Each battery needs its rating, warnings and identity printed where a technician sees them from above. Quantity is 50,000 a year.

The surface is a white PVC film, shrunk over two cells that lie side by side. Measured from the middle of its top, it is flat for 9.3 mm to each side, then curves down over a shoulder of 9.54 mm radius. It keeps this section for 32.6 mm towards each end; beyond that the film slopes away and creases. Between the cells the film spans a hollow, so nothing supports it there.

Hands grip the battery here at every swap. It may reach 60 °C and must stay legible for two years.

The flat top is only 18.6 mm wide, too little for the text, so the label continues onto both shoulders. Seen from above it is 32 mm wide. At its edges it has dropped 2.7 mm, and the print can still be read from above. Laid flat, it measures about 33.5 mm.

Its length is 62.5 mm. That ends 1.4 mm short of where the film starts to slope at each end, so no edge lies on a crease.

The material is self-adhesive polyester, 0.1 mm thick: thin enough to follow the shoulders when smoothed down by hand, and tougher against rubbing fingers than paper. Corners rounded to 2.5 mm are harder to peel up. The label is cut flat on a steel-rule die and takes its curve only when it is applied.

CAD program (CadQuery, mm):

```python
"""Rating label. It follows the sleeve over both shoulders; z = 0 is its underside in the middle."""

import cadquery as cq

CELL_D = 18.4
SEPARATOR_T = 0.2  # tape that joins and insulates the two cans
CELL_ROOM = CELL_D + SEPARATOR_T  # from axis to axis
CELL_X = CELL_ROOM / 2
FILM, SLEEVE_PLAY = 0.22, 0.02  # mean thickness once shrunk; the film really lies tight on the cells, thicker and creased at its ends
SHOULDER_R = CELL_ROOM / 2 + SLEEVE_PLAY + FILM
LABEL_T, LABEL_W, LABEL_L, LABEL_R = 0.1, 32, 62.5, 2.5

r = SHOULDER_R
section = cq.Workplane("XZ", origin=(0, 0, -r))
outer = section.slot2D(2 * (CELL_X + r + LABEL_T), 2 * (r + LABEL_T)).extrude(LABEL_L / 2, both=True)
inner = section.slot2D(2 * (CELL_X + r), 2 * r).extrude(LABEL_L / 2, both=True)
outline = cq.Workplane("XY").box(LABEL_W, LABEL_L, 2 * r).edges("|Z").fillet(LABEL_R)

result = outer.cut(inner).intersect(outline)
```
